Two folding blades of a spray drone's propeller need a carrier on the rotor's flat top, a 34 mm boss with four M4 threads at 8.5 mm to each side of both centre lines, round a shaft head 15 mm across and 2 mm high. The blades turn on bushes 8 mm across and 10.7 mm long, round M5 bolts 32 mm from the axis, whose heads are below, where the rotor falls away 6 mm outside the boss; each blade's root is 32 mm wide, and with its washers and spring fills 10.7 mm under a separate 3 mm top plate that the M4 screws clamp onto the carrier. Each blade pulls outward with 2.1 kN at 3,900 rpm, shared about equally with the top plate, and must fold about 90° both ways and stop there; 1,800 carriers are made a year, for use in spray and rain.

The carrier is a stepped block with flat faces, so I mill it from 6061-T6, and have it anodised against the spray. In plan it is 90 x 26 mm with round ends.

Under each blade is a wing 4 mm thick. It takes half of the 2.1 kN, which gives 1,050 N / (20.8 x 4 mm²) = 13 MPa beside the bolt's hole. The middle stands 10.7 mm higher, exactly the blade's stack, so the top plate lies flat on it and the M4 screws clamp metal on metal.

The outer faces of this middle are 15.5 mm from the axis. The round root, which reaches in to 16 mm, turns freely past them. At 92° the blade's straight flank meets the face, and that is the stop.

The 15.05 mm bore centres the hub on the shaft's head. A 9 mm window across the middle, between the pairs of screws, takes out another 3 g. It leaves only the 4 mm floor to carry the pull from wing to wing past the bore, and this is the weakest section: 1,050 N / (10.95 x 4 mm²) = 24 MPa. At the bore's edge that rises about 2.1 times, to 50 MPa, which is still well under the alloy's fatigue strength of about 95 MPa.

The part in CadQuery (millimetres):

```python
"""Propeller hub."""

import cadquery as cq

CLEAR = {3: 3.4, 4: 4.5, 5: 5.5, 6: 6.6}
PILOT_PLAY = 0.05
BELL_TOP = 54
SHAFT_HEAD = 15
PIVOT_R = 32
HUB_W = 26
HUB_WING = 4
HUB_BLOCK = 15.5
HUB_WINDOW = 9
HUB_SCREW = 8.5
BLADE_ROOT_T = 8
BUSH_BORE = 5.2
WASHER_T = 1
PIVOT_WAVE_GAP = 0.7
BUSH_L = BLADE_ROOT_T + 2 * WASHER_T + PIVOT_WAVE_GAP
HUB_TOP = BELL_TOP + HUB_WING + BUSH_L
HUB_SCREWS = [(sx * HUB_SCREW, sy * HUB_SCREW) for sx in (1, -1) for sy in (1, -1)]
PIVOTS = [(s * PIVOT_R, 0) for s in (1, -1)]

hub = (
    cq.Workplane("XY")
    .slot2D(2 * PIVOT_R + HUB_W, HUB_W)
    .extrude(HUB_TOP - BELL_TOP)
    .faces(">Z")
    .workplane(origin=(0, 0, 0))
    .hole(SHAFT_HEAD + PILOT_PLAY)
    .pushPoints(HUB_SCREWS)
    .hole(CLEAR[4])
    .pushPoints(PIVOTS)
    .hole(BUSH_BORE)
)

wings = (
    cq.Workplane("XY", origin=(0, 0, HUB_WING))
    .pushPoints([(s * (HUB_BLOCK + 20), 0) for s in (1, -1)])
    .box(40, 40, 20, centered=(True, True, False))
)
window = cq.Workplane("XY", origin=(0, 0, HUB_WING)).box(
    HUB_WINDOW, 40, 20, centered=(True, True, False)
)

result = hub.cut(wings).cut(window)
```
